The gas valve of a fireplace hangs under a steel plate, and this part holds it there.

Datum: x from the valve's centre, y back from its rear face, z from the plate's underside.

- Valve: 0.65 kg with fittings, 100 mm wide, from z -94 to z -150. Its rear face has M5 threads at x ±38, z -102 and z -120.
- Plate: M5 nuts at x ±38, y 13 and y 61, screwed from below.
- A 6 mm pilot tube leaves the valve's rear face at x 30, z -141, runs straight back and turns up at y 88. Keep clear of it.

To light the fire the user pushes a knob on the valve's front with up to 30 N, at z -122, and holds it for about a minute. The valve should not feel loose. Cool room air flows past. We make 3,000 fireplaces a year, one bracket in each.

The push on the knob matters more than the weight. With 30 N acting 122 mm below the plate, the bend sees 3.7 N·m. A strip 100 mm wide and 2 mm thick has a section modulus of 67 mm³, so the stress is 55 N/mm², or 62 across the first row of screw holes, and the bracket lets the valve move back by only 1 to 2 mm. In 1.2 mm sheet it would move almost five times as far.

So the bracket is a plain angle of 2 mm galvanised DX51D, laser cut with one bend. The zinc is enough in room air, and it needs no paint.

The foot runs 70 mm back under the plate and stops short of the rising pilot tube. The upright lies flat on the valve's rear face and ends at z -130, 8 mm above the tube where it leaves. Eight 5.8 mm holes, four in each leg, give the M5 screws some play to line up valve and plate.

The part in FreeCAD (millimetres):

```python
"""Valve bracket. x is from the valve's centre, as in the brief. y and z are the fireplace's own:
the valve's rear face is at y 160 and the plate's underside at z 207.2."""

import math

import FreeCAD as App
import Part
from FreeCAD import Vector

SIDES = (1, -1)
BOX_T = 1.2
BRACKET_T = 2
M5_CLEAR = 5.8
HEIGHT = 880
MID = HEIGHT / 2
BOX_UP = 236
FLOOR_Z = MID - BOX_UP + BOX_T
GASKET_T = 2
UNDER = FLOOR_Z + GASKET_T
VALVE = Vector(-30, 132, 85)
VALVE_BOX = (100, 56, 56)
VALVE_BACK = VALVE.y + VALVE_BOX[1] / 2
VALVE_SCREWS = [(VALVE.x + s * 38, VALVE.z + up) for s in SIDES for up in (2, 20)]
VALVE_FEET = [(VALVE.x + s * 38, VALVE_BACK + y) for s in SIDES for y in (13, 61)]

back = 2 * BRACKET_T  # outer bend radius; the inner one is BRACKET_T
end_y = VALVE_FEET[-1][1] + 9
end_z = VALVE.z - 8

# The bent strip, drawn from the side
side_x = -VALVE_BOX[0] / 2
centre = Vector(side_x, VALVE_BACK + back, UNDER - back)
diagonal = Vector(0, -math.sqrt(0.5), math.sqrt(0.5))

outer = [
    Vector(side_x, end_y, UNDER),
    Vector(side_x, VALVE_BACK + back, UNDER),
    Vector(side_x, VALVE_BACK, UNDER - back),
    Vector(side_x, VALVE_BACK, end_z),
]
inner = [
    Vector(side_x, VALVE_BACK + BRACKET_T, end_z),
    Vector(side_x, VALVE_BACK + BRACKET_T, UNDER - back),
    Vector(side_x, VALVE_BACK + back, UNDER - BRACKET_T),
    Vector(side_x, end_y, UNDER - BRACKET_T),
]
profile = [
    Part.LineSegment(outer[0], outer[1]),
    Part.Arc(outer[1], centre + diagonal * back, outer[2]),
    Part.LineSegment(outer[2], outer[3]),
    Part.LineSegment(outer[3], inner[0]),
    Part.LineSegment(inner[0], inner[1]),
    Part.Arc(inner[1], centre + diagonal * BRACKET_T, inner[2]),
    Part.LineSegment(inner[2], inner[3]),
    Part.LineSegment(inner[3], outer[0]),
]
wire = Part.Wire([curve.toShape() for curve in profile])
part = Part.Face(wire).extrude(Vector(VALVE_BOX[0], 0, 0))

# Holes for the feet and for the valve's screws
holes = [
    Part.makeCylinder(M5_CLEAR / 2, back, Vector(x - VALVE.x, y, UNDER), Vector(0, 0, -1))
    for x, y in VALVE_FEET
]
holes += [
    Part.makeCylinder(M5_CLEAR / 2, back, Vector(x - VALVE.x, VALVE_BACK, z), Vector(0, 1, 0))
    for x, z in VALVE_SCREWS
]
part = part.cut(holes)

result = part
Part.show(result)
```
